Needed: the outermost plate at each end of a delivery robot's chassis, 4,000 a year. It carries the outer ends of the suspension pins. At the rear it also carries the foot of an upright sensor plate.

Positions in mm, from the centreline and the ground:
- Pins of 10 mm at (±58, 142), (±58, 252) and (±116, 320), in line with a plate 102 further in.
- One wheel's worst load: 1,140 N up at the top pin, 580 N down at the lowest, and 580 N sideways at the lower two.
- The deck, a welded aluminium sheet, has its underside at 347.2. A welded steering channel, 84 wide, meets the inner face from 207 to 285.
- The sensor plate's foot is 4.8 thick and takes four M6 screws, 12 long, from outside at (±22, 287) and (±66, 287).
- A battery 110 high slides out underneath and needs 10 of air.
- Open to spray and salt. Keep the mass down.

Both ends get the same plate, so the front one simply leaves the four M6 holes unused.

It is 5052-H32, 7.94 mm thick, welded to the deck and channel. An M6 × 12 screw through the 4.8 mm foot finds 7.2 mm of thread in the plate itself, so no nuts are needed. At the top pin, 1,140 N on about 7.4 mm of bore gives 1,140 / (10 × 7.4) = 15 MPa.

The outline follows the pins. It is 152 mm wide at the bottom, widens past the middle pins and reaches the full 263 mm at the top pins. Against a full rectangle this saves about 0.26 kg. The lower edge is at 127 mm, 17 mm above the battery's way out.

The laser cuts the outline. The pin holes are reamed to 10 mm after welding, in line with the inner plate, and chamfered on one side. The plate is powder-coated with the frame.

The part in FreeCAD (millimetres):

```python
"""End plate."""

import math
import FreeCAD as App
import Part
from FreeCAD import Vector

LEAD_IN = 0.5  # chamfer at the mouth of a bore
PIVOT_Y = 58
LOWER_Z = 142
UPPER_Z = 252
PIN_D = 10
DAMPER_TOP = (116, 320)
PLATE = 7.94
DECK_SHEET = 4.76
FLOOR_Z = 130
DECK_Z = 352
FRAME_Y = 131.5
DECK_UNDER = DECK_Z - DECK_SHEET
SPINE_FOOT_SCREWS = [(y, 287) for y in (-66, -22, 22, 66)]
PIVOTS = [(PIVOT_Y, LOWER_Z), (PIVOT_Y, UPPER_Z), DAMPER_TOP]


def outline(points):
    """A face through corners (x, y, radius)."""
    corners = [Vector(x, y, 0) for x, y, r in points]
    arcs = []
    for k, c in enumerate(corners):
        r = points[k][2]
        a = (corners[k - 1] - c).normalize()
        b = (corners[(k + 1) % len(corners)] - c).normalize()
        half = a.getAngle(b) / 2
        start = c + a * (r / math.tan(half))
        end = c + b * (r / math.tan(half))
        middle = c + (a + b).normalize() * (r / math.sin(half) - r)
        arcs.append((start, middle, end))
    edges = []
    for k, (start, middle, end) in enumerate(arcs):
        edges.append(Part.LineSegment(arcs[k - 1][2], start).toShape())
        edges.append(Part.Arc(start, middle, end).toShape())
    return Part.Face(Part.Wire(edges))


def drill(x, y, d):
    """A cutter right through the plate."""
    return Part.makeCylinder(d / 2, PLATE + 2, Vector(x, y, -1))


def lead_in(x, y, d):
    """A cutter for the chamfer at the upper end of a hole."""
    return Part.makeCone(d / 2 - 0.2, d / 2 + LEAD_IN + 0.2, LEAD_IN + 0.4, Vector(x, y, PLATE - LEAD_IN - 0.2))


PIVOT_HOLES = [(s * y, z, PIN_D) for y, z in PIVOTS for s in (1, -1)]
END_PLATE_HOLES = PIVOT_HOLES + [(y, z, 6) for y, z in SPINE_FOOT_SCREWS]

half = [(PIVOT_Y + 18, FLOOR_Z - 3, 12), (PIVOT_Y + 30, UPPER_Z - 25, 30), (FRAME_Y, DAMPER_TOP[1] - 35, 20), (FRAME_Y, DECK_UNDER, 3)]
plate = outline(half + [(-y, z, r) for y, z, r in reversed(half)]).extrude(Vector(0, 0, PLATE))
plate = plate.cut([drill(*h) for h in END_PLATE_HOLES])
plate = plate.cut([lead_in(*h) for h in PIVOT_HOLES])

result = plate
Part.show(result)
```
